We need the post that carries the fixed rail of a board conveyor and one end of the screw that sets the board width. Datum: x = 0 on the screw's axis, y = 0 on the rail's back face, z = 0 on top of the stand. The post stands on the side of negative y.

- Stand: clearance holes for M6 at x ±26, y -9.5, screwed from below.
- Rail: M6 threads at x ±26, z 106; its lower edge is at z 90.
- Screw: 12 mm thick, along y at z 63, in a 608 bearing (22 x 7). The bearing goes in from outside, with its outer face at y -19.

The screw pushes along y with up to 340 N. Clamping a short board lifts the rail by up to 300 N at one post. Clean hall, 800 a year.

The rail's back face and the bearing's outer face are 19 mm apart, so a flat block 19 mm thick fills the space and puts the stand's screws on its middle plane. It is 70 mm wide, which leaves 9 mm beside the screws at ±26, and 118 mm high, 12 above the rail's bolts.

The screw's push is the main load: 340 N x 63 mm = 21.4 N m at the foot. Prying over 9.5 mm, that is 2.25 kN, or 1.1 kN on each M6, so the foot's threads are 15 mm deep. Bending there is 21,400 / (58 x 19² / 6) = 6 MPa.

6061-T6 is ample for that, and it mills quickly. Milling also gives the bearing a seat 7 mm deep, square to the face. An 18 mm hole behind it leaves a 2 mm shoulder for the outer ring and lets the screw pass. That shoulder only stops a push towards the rail. Against 340 N the other way, a press fit of 0.01 mm would hold some 450 N, but under 50 N with a ring at its lower limit, 0.009 mm small. So the seat is 22.03 mm wide and the ring is bonded in with retaining compound: at only 3 MPa, the 450 mm² behind the chamfer hold 1.3 kN. The rail's two bolts go through 6.6 mm holes. The part is anodised black.

CAD program (build123d, mm):

```python
"""Fixed post, drawn with the bearing's outer face at y = 0, the rail's back face at y = 19 and the stand's top at z = 739."""

from build123d import *

X, Y, Z = Vector(1, 0, 0), Vector(0, 1, 0), Vector(0, 0, 1)
CUT = Mode.SUBTRACT
PITCH = {1.6: 0.35, 2: 0.4, 2.5: 0.45, 3: 0.5, 4: 0.7, 5: 0.8, 6: 1, 8: 1.25, 10: 1.5, 12: 1.75}
CORE = {1.6: 1.25, 2: 1.6, 2.5: 2.05, 3: 2.5, 4: 3.3, 5: 4.2, 6: 5, 8: 6.8, 10: 8.5, 12: 10.2}
CLEAR = {1.6: 1.8, 2: 2.4, 2.5: 2.9, 3: 3.4, 4: 4.5, 5: 5.5, 6: 6.6, 8: 9, 12: 13.5}
BEARINGS = {"7202": (15, 35, 11), "6202": (15, 35, 11), "6700": (10, 15, 4), "608": (8, 22, 7), "685": (5, 11, 5), "684": (4, 9, 4)}
LEAD_IN = 0.5
BOND = 0.03  # gap for the retaining compound that holds the bearing
DECK_Z = 720
STAND = (80, 19)
POST_T = 19
POST_BOLTS = (-26, 26)
FRAME_BOLTS_Z = 845
LEAD_Z = 802


def seat(at, way=Z, x_dir=None):
    """A place whose z axis points along way."""
    return Location(Plane(origin=at, z_dir=way, x_dir=x_dir or (Y if abs(Vector(way).X) > 0.9 else X)))


def rods(points, way, d, length, mode=Mode.ADD):
    with Locations(*(seat(p, way) for p in points)):
        Cylinder(d / 2, length, align=(Align.CENTER, Align.CENTER, Align.MIN), mode=mode)


def holes(points, way, d, depth):
    rods(points, way, d, depth, CUT)


def tapped(points, way, m, depth):
    """Blind threads, drilled three pitches deeper than they are tapped."""
    holes(points, way, m, depth)
    holes(points, way, CORE[m], depth + 3 * PITCH[m])


def countersinks(points, way, d, mouth):
    with Locations(*(seat(p, way) for p in points)):
        Cone(mouth / 2, d / 2, (mouth - d) / 2, align=(Align.CENTER, Align.CENTER, Align.MIN), mode=CUT)


def bores(points, way, d, depth, lead=LEAD_IN):
    """Seats with a lead-in chamfer."""
    holes(points, way, d, depth)
    countersinks(points, way, d, d + 2 * lead)


def pads(plane, centres, size, r=0):
    """Rectangles of one size, with round corners if r is given."""
    with BuildSketch(plane) as sketch, Locations(*centres):
        RectangleRounded(*size[:2], r) if r else Rectangle(*size[:2])
    return sketch.sketch


STAND_TOP = DECK_Z + STAND[1]


def lead_post(top):
    """A post on the stand with a seat for the lead screw's bearing in its face at y = 0."""
    extrude(pads(Plane.XZ, [(0, (STAND_TOP + top) / 2)], (70, top - STAND_TOP), 2), amount=-POST_T)
    bores([(0, 0, LEAD_Z)], Y, BEARINGS["608"][1] + BOND, BEARINGS["608"][2])
    holes([(0, 0, LEAD_Z)], Y, 18, POST_T)
    tapped([(u, POST_T / 2, STAND_TOP) for u in POST_BOLTS], Z, 6, 15)


with BuildPart() as part:
    lead_post(FRAME_BOLTS_Z + 12)
    holes([(u, 0, FRAME_BOLTS_Z) for u in POST_BOLTS], Y, CLEAR[6], POST_T)

result = part.part
```
